A shaft coupling turns at 147 rpm on top of a gearbox, inside a machine's enclosure. A round guard surrounds it, in two halves that come off sideways while the shafts stay in place. Each half needs a base that holds it on the gearbox.

- Datum: the shaft's axis and the gearbox's flat top.
- A round boss, 240 mm across and 20 mm high, rises from this top about the axis.
- M8 threads lie at radius 146 mm, at 45° and 135° from the joint between the halves. The bolt heads are 15 mm across their corners.
- The half-round wall of the guard, 340 mm high, stands on top, between radius 123 and 125 mm.
- The two bases must not touch where they meet.
- The load is the guard's own weight and a knock in service.
- Dry, with some dust; no contact with product.
- 24 a year, two per machine.

The base carries little and stays dry, so painted mild steel is enough, and it welds readily to the guard's wall. It is a flat half ring, 3 mm thick, cut by laser with both holes.

The inner radius is 121 mm. That clears the gearbox's boss by 1 mm. The M8 bolts have 0.5 mm of play all round in their 9 mm holes, so they place the guard, and the base stays clear of the boss. It also leaves 2 mm of plate inside the wall, to stand this on and weld it.

The outer radius is 162 mm. The bolts at 146 mm then have 146 - 125 - 7.5 = 13.5 mm between head and wall for a spanner, and over 11 mm of plate outside their 9 mm holes. Two bolts, a quarter turn apart, keep the half from tipping or turning.

The straight ends stop 1 mm short of the middle, so the two bases meet with a 2 mm gap.

The part in FreeCAD (millimetres):

```python
"""Guard foot."""

import FreeCAD as App
import Part
from FreeCAD import Vector
from math import cos, radians, sin

CLEAR = {4: 4.5, 5: 5.5, 6: 6.6, 8: 9, 10: 11, 12: 13.5, 16: 17.5, 20: 22}  # clearance holes
GUARD_PLATE = 3
GUARD_FOOT = (121, 162)
GUARD_BOLT_R = 146


def polar(r, angle):
    return r * cos(radians(angle)), r * sin(radians(angle))


def circle_of(r, count, z=0, start=0):
    """Places on a bolt circle."""
    return [Vector(*polar(r, start + 360 * k / count), z) for k in range(count)]


def drill(shape, places, d, depth):
    """Holes that run straight down into the piece from each place."""
    return shape.cut([Part.makeCylinder(d / 2, depth, place, Vector(0, 0, -1)) for place in places])


GUARD_HOLES = circle_of(GUARD_BOLT_R, 4, z=GUARD_PLATE, start=45)


def half_ring(radii, t):
    inner, outer = radii
    plate = Part.makeCylinder(outer, t).cut(Part.makeCylinder(inner, t))
    half = Part.makeBox(2 * outer + 2, outer + 1, t + 2, Vector(-outer - 1, 1, -1))
    return plate.common(half)


def make_guard_foot():
    foot = half_ring(GUARD_FOOT, GUARD_PLATE)
    foot = drill(foot, GUARD_HOLES[:2], CLEAR[8], GUARD_PLATE)
    return foot.removeSplitter()


result = make_guard_foot()
Part.show(result)
```
